The strap round the hand of a powered orthosis ends in two steel studs in the palm. A separate piece joins them and sets the girth.

- Studs: neck 3 mm in diameter, head 5.5 mm across and 1 mm high. Between strap and head there is about 2.5 mm of room for the link.
- Distance between studs: adjustable at least from 25 to 50 mm, in steps of no more than 8 mm.
- Pull: 8 N in use, 20 N at the motors' peak, always drawing the studs apart.
- The strap is 14 mm wide, and the link should not stand out beside it.
- It lies in the gripping palm, so it must be thin and flexible and must wipe clean.
- The dealer buttons it by hand, without tools.
- Yearly need: 100.

A flat, flexible piece under a light pull can be cut from sheet, with no mould to pay for. Coated webbing, 1.5 mm thick, doesn't stretch like rubber and wipes clean. The laser cuts outline and holes in one pass. The coating must be polyurethane, not PVC, which gives off hydrogen chloride under the laser.

The link is 14 mm wide, like the strap, and 70 mm long with round ends. One stud has two holes, 12 mm apart, and the other has four at 8 mm. Together they give eight lengths from 20 to 56 mm, in steps of 4 to 8 mm, with only six holes.

Each hole is 3.2 mm, close round the neck. A 1.5 mm slit lengthens it to about 5.5 mm, so that the head can be tipped through. The slits point to the link's middle. The studs pull outward and bear on the uncut side.

At a hole 10.8 x 1.5 mm remains, and 20 N gives 1.2 MPa.

The part in OpenSCAD (millimetres):

```openscad
// Palm link.

$fn = 96;

PALM_W = 14;
PALM_T = 1.5;
PALM_HOLES = [[0, 12], [32, 40, 48, 56]];  // for each of the two studs: 180 to 216 mm of girth
// buttonholes, slit away from the pull
PALM_HOLE = 3.2;
PALM_SLIT_L = 3.2;
PALM_SLIT_W = 1.5;

eps = 0.01;

// Slot from the origin to x = length, between the centres of its ends
module slot(length, width) {
    hull() {
        circle(d = width);
        translate([length, 0]) circle(d = width);
    }
}

module buttonhole(inward) {
    circle(d = PALM_HOLE);
    slot(inward * PALM_SLIT_L, PALM_SLIT_W);
}

module link() {
    difference() {
        linear_extrude(PALM_T)
            slot(PALM_HOLES[1][3], PALM_W);

        translate([0, 0, -eps])
            linear_extrude(PALM_T + 2 * eps)
                for (i = [0, 1], x = PALM_HOLES[i])
                    translate([x, 0]) buttonhole(inward = i == 0 ? 1 : -1);
    }
}

link();
```
